Top case piece of a waterproof steering servo, 1,500 a year. Heights are from its seam with the body, x from mid-length; all axes lie on the centreline.

- Body: 40.5 × 20 mm, R2, with 0.7 mm lips on an eight-sided outline of 36.2 × 17 mm. A 1 mm gasket outside them needs a flat face.
- x = -9.6: gear Ø16.6 up to 7.25; stop dog 2 wide, radius 6.8, up to 9.55, swinging ±90° from -x, to be stopped just beyond; bearing 6 × 10 × 2.5 from 10.1; O-ring 6 × 0.8 on the 5.985 shaft. The arm sweeps above 14.6.
- x = 0.9: wheel Ø13.9. x = 9.6: pinion Ø5. Both end at 9.9, under Ø4.02 bushes, 2.2 long, from 9.95.
- Lower down: first wheel Ø15.3 at x = 0.9, up to 1.0; second wheel Ø14.2 at x = 9.6, up to 2.6, its Ø8.6 hub up to 7.25.
- M2 screws from below on 35.5 × 15, reaching 3.0. M1.6 from above at (-3.1, ±7.7), with O-rings 1.6 × 0.6.
- Tray face at 2.4, 4.5 mm holes on 48.5 × 10.

The bearing pushes 290 N sideways.

The cover holds a bearing and two bushes in line, carries the servo in its tray and keeps water out. I mill it from 6061-T6 and anodise it; 1,500 a year doesn't pay for a die.

The room has a low ceiling at 7.5 mm. Only the wheel, pinion, bearing and dog get the deeper room to 10.1, so the roof stays at least 2.7 mm thick beside them. The dog's track ends at ±95°, which makes the stop.

The bearing seat is 10.015 mm, a hand fit. Above it a 7.35 mm gland squeezes the shaft's ring by 15%. The bush seats are 2.05 deep and leave each bush 0.15 proud.

The M2 threads are blind, so they don't open the roof. The top screws pass through pillars, with a 2.5 mm gland round each shank. The ears are 2.4 mm thick and run into the block with a 1 mm fillet.

The model, in CadQuery:

```python
"""Gear cover."""

import math
import cadquery as cq

CASE_L, CASE_W, CASE_R = 40.5, 20, 2
EAR_L, EAR_Z, EAR_T, EAR_R, EAR_FILLET = 54.5, 2.4, 2.4, 1, 1
MOUNT_X, MOUNT_Y, MOUNT_D, MOUNT_SLOT = 48.5, 10, 4.5, 2.8  # standard servo tray; the body tilts, the end with the lead first, into an opening of 42 x 20.5
SLOT_R, EAR_CHAMFER = 0.4, 0.2
SHOULDER_Z, SHOULDER_CHAMFER = 10.2, 0.4
CLIP_X, CLIP_Y = 4.25, 2  # clipped corners above the ears
CHAMFER_GAP = 6.5  # the shoulder stays square beside the round end
CROWN_Z, CROWN_CHAMFER, CROWN_LEAN = 13, 0.8, 0.4
CROWN_W, CROWN_D = 19, 19.9  # at the foot: straight part and round end
NOSE_FOOT_X, NOSE_TOP_X, NOSE_BLEND = 17.2, 14.4, 3
NOSE_CLIP_X, NOSE_CLIP_Y, NOSE_R = 3.5, 2, 1.5
LUGS, LUG_D, LUG_H, LUG_CHAMFER = 8, 16.8, 0.6, 0.5
SCALLOP_D, SCALLOP_R = 3.6, 8.3
BOSS_D, BOSS_Z, BOSS_CHAMFER, BOSS_HOLE = 12.2, 14.3, 0.6, 6.4
LEAD_IN = 0.2


class Teeth:
    def __init__(self, module, count, shift, topped=0):
        self.module, self.count, self.shift = module, count, shift
        self.topped = topped  # turned off the tips, in modules, so that they keep a land


MOTOR_PINION, WHEEL_1 = Teeth(0.3, 8, 0.5, 0.15), Teeth(0.3, 50, -0.5, 0.05)
WHEEL_3 = Teeth(0.4, 33, -0.14)
PINION_3, OUTPUT_WHEEL = Teeth(0.5, 10, 0.4, 0.15), Teeth(0.5, 32, -0.4)
OUT_X = -9.6
CENTRE_X = OUT_X + OUTPUT_WHEEL.module * (OUTPUT_WHEEL.count + PINION_3.count) / 2
MOTOR_X = CENTRE_X + WHEEL_1.module * (WHEEL_1.count + MOTOR_PINION.count) / 2
WHEEL_3_W = 2.4
OUTPUT_W = 4.2
SLIP = 0.015
END_PLAY = 0.05
WHEEL_GAP = 0.25
BUSH_D = 4
BUSH_L = 2.2
BUSH_PROUD = 0.15
SEAM_GAP = 0.4
ROOM = 8.5
ROOM_R = 3
DECK_Z = -SEAM_GAP
REGISTER_Z, PILLAR_R, PILLAR_BLEND = 1.4, 1.5, 2.2
GEAR_ROOM, PINION_2_ROOM = 0.2, 6
GEAR_1_Z = DECK_Z + BUSH_PROUD + END_PLAY
PINION_1_L = 3
OUTPUT_Z = GEAR_1_Z + PINION_1_L + WHEEL_GAP
BELL_Z = OUTPUT_Z + OUTPUT_W
WHEEL_3_Z = BELL_Z + WHEEL_GAP
GEARS_TOP_Z = WHEEL_3_Z + WHEEL_3_W
LOW_CEILING_Z = BELL_Z + WHEEL_GAP
CEILING_Z = GEARS_TOP_Z + END_PLAY + BUSH_PROUD
SEAT_DEPTH = BUSH_L - BUSH_PROUD
UPPER_OUTSIDE, UPPER_WIDTH = 10, 2.5
UPPER_SEAT_D = UPPER_OUTSIDE + SLIP
GLAND_D = 7.35
GLAND_H = 1.1
GLAND_LEAD_IN = 0.25
STOP_W = 2
STOP_ANGLE = 95
TRACK_R, TRACK_CORNER = 8.3, 1.55
CORNER_X, CORNER_Y = 35.5, 15
CASE_SCREW = 2
CASE_THREAD = 3.7
CASE_HOLE = 4.5
TOP_SCREW_X, TOP_SCREW_Y, TOP_SINK_D, TOP_SINK_Z = -3.1, 7.7, 3.1, 11.4
TOP_SCREWS = [(TOP_SCREW_X, s * TOP_SCREW_Y) for s in (-1, 1)]
TOP_GLAND_D = 2.5
TOP_GLAND_H = 0.9
TOP_MOUTH_D = 2.7
SMALL_CLEAR = 1.7


def level(z, x=0, y=0):
    return cq.Workplane("XY", origin=(x, y, z))


def polar(r, degrees):
    return r * math.cos(math.radians(degrees)), r * math.sin(math.radians(degrees))


def tip_d(teeth):
    return teeth.module * (teeth.count + 2 + 2 * teeth.shift - 2 * teeth.topped)


def turned(points, x, y, z):
    """A solid turned about an upright axis, from points (radius, height)."""
    return cq.Workplane("XZ", origin=(x, y, z)).polyline(points).close().revolve(360, (0, 0), (0, 1))


def room(z, height):
    """The eight-sided room inside."""
    return (
        level(z)
        .rect(MOTOR_X - OUT_X + 2 * ROOM, 2 * ROOM)
        .extrude(height)
        .edges("|Z")
        .chamfer(ROOM * (1 - math.tan(math.radians(22.5))))
        .edges("|Z")
        .fillet(ROOM_R)
    )


def ear_blank():
    """What the ears' outline leaves of the cover: the ears with broken edges, and all between them."""
    height = EAR_Z + EAR_T
    return (
        level(0)
        .rect(EAR_L, CASE_W)
        .extrude(height)
        .edges("|Z")
        .fillet(EAR_R)
        .cut(level(0).rarray(MOUNT_X, MOUNT_Y, 2, 2).circle(MOUNT_D / 2).extrude(height))
        .cut(level(0).rarray(EAR_L, MOUNT_Y, 2, 2).rect(EAR_L - MOUNT_X, MOUNT_SLOT).extrude(height))
        .edges("|Z")
        .filter(lambda e: abs(e.Center().x) > EAR_L / 2 - 0.01 and abs(e.Center().y) < MOUNT_Y / 2 + MOUNT_SLOT)
        .fillet(SLOT_R)
        .faces(">Z")
        .edges()
        .chamfer(EAR_CHAMFER)
        .union(level(0).box(CASE_L + 2 * EAR_FILLET, CASE_W, SHOULDER_Z, centered=(True, True, False)))
    )


def shoulder_outline():
    x, y = CASE_L / 2, CASE_W / 2
    right = [(x - CLIP_X, -y), (x, CLIP_Y - y), (x, y - CLIP_Y), (x - CLIP_X, y)]
    return right + [(-u, -v) for u, v in right]


def nose_outline(end, half):
    """The straight part of the raised top, from the shaft to its clipped nose."""
    side = [(OUT_X, -half), (end - NOSE_CLIP_X, -half), (end, NOSE_CLIP_Y - half)]
    return (
        cq.Sketch()
        .polygon([*side, *[(u, -v) for u, v in reversed(side)], side[0]])
        .vertices(cq.selectors.BoxSelector((0, -CASE_W, -1), (CASE_L, CASE_W, 1)))
        .fillet(NOSE_R)
    )


def crown():
    """The raised top of the gear cover, from the shoulder up."""
    height, half = CROWN_Z - SHOULDER_Z, CROWN_W / 2
    wall = height - CROWN_CHAMFER
    edge = half - CROWN_LEAN - CROWN_CHAMFER
    foot = nose_outline(NOSE_FOOT_X, half)
    top = nose_outline(NOSE_TOP_X, half - CROWN_LEAN * height / wall)
    body = level(0).placeSketch(foot, top.moved(cq.Location(cq.Vector(0, 0, height)))).loft(ruled=True)
    # blend from the top into the nose
    slope = math.atan2(height, NOSE_FOOT_X - NOSE_TOP_X)
    run = NOSE_BLEND * math.tan(slope / 2)
    start, end = (NOSE_TOP_X - run, height), (NOSE_TOP_X + run * math.cos(slope), height - run * math.sin(slope))
    middle = (start[0] + NOSE_BLEND * math.sin(slope / 2), height - NOSE_BLEND * (1 - math.cos(slope / 2)))
    blend = (
        cq.Workplane("XZ")
        .moveTo(*start)
        .threePointArc(middle, end)
        .lineTo(end[0] + 1, height + 1)
        .lineTo(start[0], height + 1)
        .close()
        .extrude(half, both=True)
    )
    # chamfers along both sides
    sides = (
        cq.Workplane("YZ")
        .polyline([(edge - 1, height + 1), (edge + 2, height - 2), (edge + 2, height + 1)])
        .close()
        .extrude(CASE_L, both=True)
        .mirror("XZ", union=True)
    )
    # round end about the shaft
    r = CROWN_D / 2
    round_end = turned(
        [(0, 0), (r, 0), (r - CROWN_LEAN, wall), (r - CROWN_LEAN - CROWN_CHAMFER, height), (0, height)],
        OUT_X, 0, 0,
    )
    return body.cut(blend).cut(sides).union(round_end)


def lugs():
    """The ring of lugs round the boss, with scallops for gaps."""
    scallops = (
        level(CROWN_Z, OUT_X)
        .polarArray(SCALLOP_R, 180 / LUGS, 360, LUGS)
        .circle(SCALLOP_D / 2)
        .extrude(LUG_H)
    )
    return (
        level(CROWN_Z, OUT_X)
        .circle(LUG_D / 2)
        .extrude(LUG_H)
        .faces(">Z")
        .edges()
        .chamfer(LUG_CHAMFER)
        .cut(scallops)
    )


def gear_room():
    """The gear room, with a pillar round each top screw."""
    height = LOW_CEILING_Z - REGISTER_Z
    pillars = (
        level(REGISTER_Z, TOP_SCREW_X, TOP_SCREW_Y)
        .transformed(rotate=(0, 0, 90))
        .circle(PILLAR_R)
        .extrude(height)
        .mirror("XZ", union=True)
    )
    return (
        room(REGISTER_Z, height)
        .cut(pillars)
        .edges("|Z")
        .filter(lambda e: abs(e.Center().x - TOP_SCREW_X) < PILLAR_R + 0.01)
        .fillet(PILLAR_BLEND)
    )


def track(height):
    """The sector that the stop dog sweeps, about the shaft; its ends lie flat on the dog's flanks."""
    apex = STOP_W / 2 / math.sin(math.radians(STOP_ANGLE))
    x, y = polar(2 * TRACK_R, 180 - STOP_ANGLE)
    rest = (
        level(LOW_CEILING_Z, OUT_X)
        .polyline([(apex, 0), (apex + x, -y), (2 * TRACK_R, 0), (apex + x, y)])
        .close()
        .extrude(height)
    )
    return (
        level(LOW_CEILING_Z, OUT_X)
        .circle(TRACK_R)
        .extrude(height)
        .cut(rest)
        .edges("|Z")
        .filter(lambda e: abs(e.Center().y) > TRACK_R / 2)
        .fillet(TRACK_CORNER)
    )


def upper_room():
    """Room for the third wheel, the second pinion, the bearing's way in and the stop dog."""
    height = CEILING_Z - LOW_CEILING_Z
    return (
        level(LOW_CEILING_Z, CENTRE_X)
        .circle(tip_d(WHEEL_3) / 2 + GEAR_ROOM)
        .extrude(height)
        .union(level(LOW_CEILING_Z, MOTOR_X).circle(PINION_2_ROOM / 2).extrude(height))
        .union(level(LOW_CEILING_Z, OUT_X).circle(UPPER_SEAT_D / 2 + LEAD_IN).extrude(height))
        .union(track(height))
    )


# ears, and the block that rises from them in a fillet
ear_top = EAR_Z + EAR_T
part = (
    level(EAR_Z)
    .rect(EAR_L + 1, CASE_W + 4 * EAR_FILLET)
    .extrude(EAR_T)
    .union(level(ear_top).polyline(shoulder_outline()).close().extrude(SHOULDER_Z - ear_top))
    .edges(
        cq.selectors.BoxSelector(
            (-CASE_L / 2 - 0.01, -CASE_W / 2 - 0.01, ear_top - 0.01),
            (CASE_L / 2 + 0.01, CASE_W / 2 + 0.01, ear_top + 0.01),
        )
    )
    .fillet(EAR_FILLET)
    .faces(">Z")
    .edges()
    .chamfer(SHOULDER_CHAMFER)
    .intersect(ear_blank())
    .union(
        level(SHOULDER_Z - 2 * SHOULDER_CHAMFER, OUT_X)
        .box(CHAMFER_GAP, CASE_W, 2 * SHOULDER_CHAMFER, centered=(True, True, False))
    )
    .union(level(0).rect(CASE_L, CASE_W).extrude(EAR_Z).edges("|Z").fillet(CASE_R))
)

# raised top, ring of lugs and boss
boss = level(CROWN_Z, OUT_X).circle(BOSS_D / 2).extrude(BOSS_Z - CROWN_Z).faces(">Z").edges().chamfer(BOSS_CHAMFER)
part = part.union(crown().translate((0, 0, SHOULDER_Z))).union(lugs()).union(boss)

# gear room in three levels
part = part.cut(room(0, REGISTER_Z))
part = part.newObject(part.faces("<Z").val().innerWires()[0].Edges()).chamfer(LEAD_IN)
part = part.cut(gear_room()).cut(upper_room())

# seats for bearing, shaft seal and bushes
seat_r, gland_r = UPPER_SEAT_D / 2, GLAND_D / 2
part = part.cut(
    turned(
        [
            (0, 0),
            (seat_r + LEAD_IN, 0),
            (seat_r, LEAD_IN),
            (seat_r, UPPER_WIDTH),
            (gland_r + GLAND_LEAD_IN, UPPER_WIDTH),
            (gland_r, UPPER_WIDTH + GLAND_LEAD_IN),
            (gland_r, UPPER_WIDTH + GLAND_H),
            (BOSS_HOLE / 2, UPPER_WIDTH + GLAND_H),
            (BOSS_HOLE / 2, BOSS_Z),
            (0, BOSS_Z),
        ],
        OUT_X, 0, CEILING_Z,
    )
)
for x in (CENTRE_X, MOTOR_X):
    part = part.cut(
        turned(
            [(0, 0), (BUSH_D / 2 + LEAD_IN, 0), (BUSH_D / 2, LEAD_IN), (BUSH_D / 2, SEAT_DEPTH), (0, SEAT_DEPTH)],
            x, 0, CEILING_Z,
        )
    )

# screw holes
part = part.cut(level(0).rarray(CORNER_X, CORNER_Y, 2, 2).circle(CASE_SCREW / 2).extrude(CASE_THREAD))
part = part.cut(level(0).rarray(CORNER_X, CORNER_Y, 2, 2).circle(0.4 * CASE_SCREW).extrude(CASE_HOLE))
mouth = (TOP_MOUTH_D - TOP_GLAND_D) / 2 / math.tan(math.radians(118 / 2))
for x, y in TOP_SCREWS:
    part = part.cut(
        turned(
            [
                (0, CROWN_Z),
                (TOP_SINK_D / 2, CROWN_Z),
                (TOP_SINK_D / 2, TOP_SINK_Z),
                (TOP_MOUTH_D / 2, TOP_SINK_Z),
                (TOP_GLAND_D / 2, TOP_SINK_Z - mouth),
                (TOP_GLAND_D / 2, TOP_SINK_Z - TOP_GLAND_H),
                (SMALL_CLEAR / 2, TOP_SINK_Z - TOP_GLAND_H),
                (SMALL_CLEAR / 2, 0),
                (0, 0),
            ],
            x, y, 0,
        )
    )

result = part
```
